A 19.5 kg battery rides on an unsprung field vehicle and must not jump off its seat. A part across its lid holds it down.

- Datum: midway between the tops of two pillars, 15 in diameter, which stand at ±122. An M8 screw goes down through each.
- The battery's lid is 209 wide and lies 4 below the pillar tops.
- A self-adhesive foam strip, 200 x 30 x 6, goes between part and lid.
- Jolts of 2 g upward: 383 N, at worst all in the middle.
- The battery's terminals begin 68 to one side of the pillars' line.
- It comes off with one hex key.
- 20 a year, outdoors.

This is a plain beam on two supports, so a piece of flat bar does it: 6061-T6, 268 x 30 x 6, sawn, drilled and anodised. The width matches the foam strip and stays well clear of the terminals.

In the worst case 383 N in the middle of 244 bends it by 23.4 N m. The section has 30 x 6² / 6 = 180 mm³, so it sees 130 MPa. At 4 mm thick it would be 292 MPa, more than the alloy's yield.

The underside rests on the pillars, 4 above the lid, so the 6 mm foam is squeezed by a third and presses lightly all the time. Tightening the screws loads the pillars and not the battery. The 9 mm holes at ±122 allow for pillars that stand slightly off.

CAD program (build123d, mm):

```python
"""Battery bar. Stands on two pillars, and holds the payload battery down through a foam pad."""

import math
from collections import defaultdict, namedtuple
from build123d import *

SIDES = (-1, 1)
INNER_RAIL_X = 122
BATTERY_BAR = (2 * INNER_RAIL_X + 24, 30, 6)
ON = (Align.CENTER, Align.CENTER, Align.MIN)


def chamfered(points):
    """The corners of an outline; a third number chamfers that corner."""
    corners = []
    for k, (a, b, *size) in enumerate(points):
        for near in (points[k - 1], points[(k + 1) % len(points)]) if size else ():
            share = size[0] / math.dist((a, b), near[:2])
            corners.append((a + (near[0] - a) * share, b + (near[1] - b) * share))
        if not size:
            corners.append((a, b))
    return corners


def section(points, plane=Plane.XZ):
    with BuildSketch(plane) as sketch:
        Polygon(*chamfered(points), align=None)
    return sketch.sketch


Bore = namedtuple("Bore", "at d depth pitch blind sink reamed", defaults=(0, False, 0, False))  # at: the mouth, +z out of the metal


def drilled(spots, d, depth, **kind):
    return [Bore(at, d, depth, **kind) for at in spots]


def drill(bores):
    """Plain, tapped and countersunk holes; a blind thread is drilled three pitches deeper."""
    kinds = defaultdict(list)
    for bore in bores:
        kinds[bore[1:]].append(bore.at)
    for (d, depth, pitch, blind, sink, _), spots in kinds.items():
        core, floor = round(d - pitch + 0.01, 1) / 2, depth + 3 * pitch
        mouth = [(0, 0), (sink / 2, 0), (d / 2, (d - sink) / 2)] if sink else [(0, 0), (d / 2, 0)]
        end = [(core, -depth), (core, -floor), (0, -floor - 0.6 * core)] if blind else [(0, -depth)]
        with BuildPart() as tool:
            revolve(section(list(dict.fromkeys([*mouth, (d / 2, -depth), *end]))), Axis.Z)
        with Locations(*spots):
            add(tool.part, mode=Mode.SUBTRACT)


BAR_SCREWS = [Pos(side * INNER_RAIL_X, 0, BATTERY_BAR[2]) for side in SIDES]
BAR_HOLES = drilled(BAR_SCREWS, 9, BATTERY_BAR[2])

with BuildPart() as bar:
    Box(*BATTERY_BAR, align=ON)
    drill(BAR_HOLES)

result = bar.part
```
